We need the rear stub of a tonearm, on which the counterweight is wound to set the stylus force. Distances are from the rear face of the arm's block.

- The block has a 7 mm bore, free for 8 mm of depth.
- The weight is 111 g with a 10 mm bore. A fixed 2 mm pin in it reaches in to 4.15 mm from the axis and must guide it along the stub. A rubber ring in the bore, 4.5 mm behind the pin, supplies the friction.
- The pin has to travel from 8 to 37 mm, and the weight must come off at the rear.
- One turn should change the force by about 4 g, which the weight's 40 marks then read as 0.1 g each. The arm's tilt axis is 36.5° from square to the stub, and the stylus is 230 mm from it.

Someone may lean on the free end with 10 N. It is in view, in a living room. Yearly need: 3,000.

The lead comes first. To change the force by 4 g, the weight must move 4 × 230 / (111 × cos 36.5°) = 10.3 mm, so the groove has a lead of 10 mm and a turn is 3.9 g.

That is far too coarse for an ordinary thread, hence a single helical groove, 2.2 mm wide along the stub. It slopes by 21° at the pin's tip, so square to its run it is 2.2 × cos 21° = 2.05 mm wide there, which leaves the 2 mm pin 0.05 mm. Its floor is 4.0 mm from the axis, 0.15 mm below the pin's tip. It starts in a turned ring round the stub, which gives the blade a place to begin, and runs out at the rear end, where the weight comes off.

The stub is turned from 6061 aluminium and anodised black, which gives the rubber ring a hard surface. It is 9.94 mm across, so the weight slides without rocking, and 43 mm long, which the rubber ring decides: with the pin at 37 mm the ring is centred at 41.5 mm. The 0.5 mm chamfer of the end begins 1 mm behind that, at 42.5 mm, so the ring keeps its full grip. On a stub of 42 mm the chamfer would begin just under the ring's centre, and about half the grip would be lost.

A 6.94 mm spigot, 8 mm long, is bonded into the block. It is the weakest section: 10 N × 43 mm / 32.8 mm³ = 13 MPa, which is little for this alloy.

The model, in FreeCAD:

```python
"""Weight stub."""

import FreeCAD as App
import Part
from FreeCAD import Vector

STUB_SEAT = 7
STUB_D = 10
STUB_L = 43  # the weight's rubber ring stays clear of the end chamfer
LEAD, GROOVE_W, GROOVE_DEPTH, GROOVE_FROM = 10, 2.2, 1, 7  # a turn is about 4 g; 0 to 4 g with cartridges of 3 to 10 g


def turned(*points):
    """A solid of revolution about z from (radius, height) points."""
    outline = [Vector(x, 0, z) for x, z in points]
    face = Part.Face(Part.makePolygon(outline + outline[:1]))
    return face.revolve(Vector(0, 0, 0), Vector(0, 0, 1), 360)


r, root, seat = STUB_D / 2 - 0.03, STUB_D / 2 - GROOVE_DEPTH, STUB_SEAT / 2 - 0.03
helix = Part.makeHelix(LEAD, STUB_L + 2 - GROOVE_FROM, root)
section = Part.makePolygon([
    Vector(root, 0, -GROOVE_W / 2),
    Vector(root + 2, 0, -GROOVE_W / 2),
    Vector(root + 2, 0, GROOVE_W / 2),
    Vector(root, 0, GROOVE_W / 2),
    Vector(root, 0, -GROOVE_W / 2),
])
groove = helix.makePipeShell([section], True, True)

p = turned((0, -8), (seat - 0.4, -8), (seat, -7.6), (seat, 0), (r, 0), (r, GROOVE_FROM - 2), (root - 0.2, GROOVE_FROM - 2), (root - 0.2, GROOVE_FROM + 2),
           (r, GROOVE_FROM + 2), (r, STUB_L - 0.5), (r - 0.5, STUB_L), (0, STUB_L))

result = p.cut(groove.translated(Vector(0, 0, GROOVE_FROM)))
Part.show(result)
```
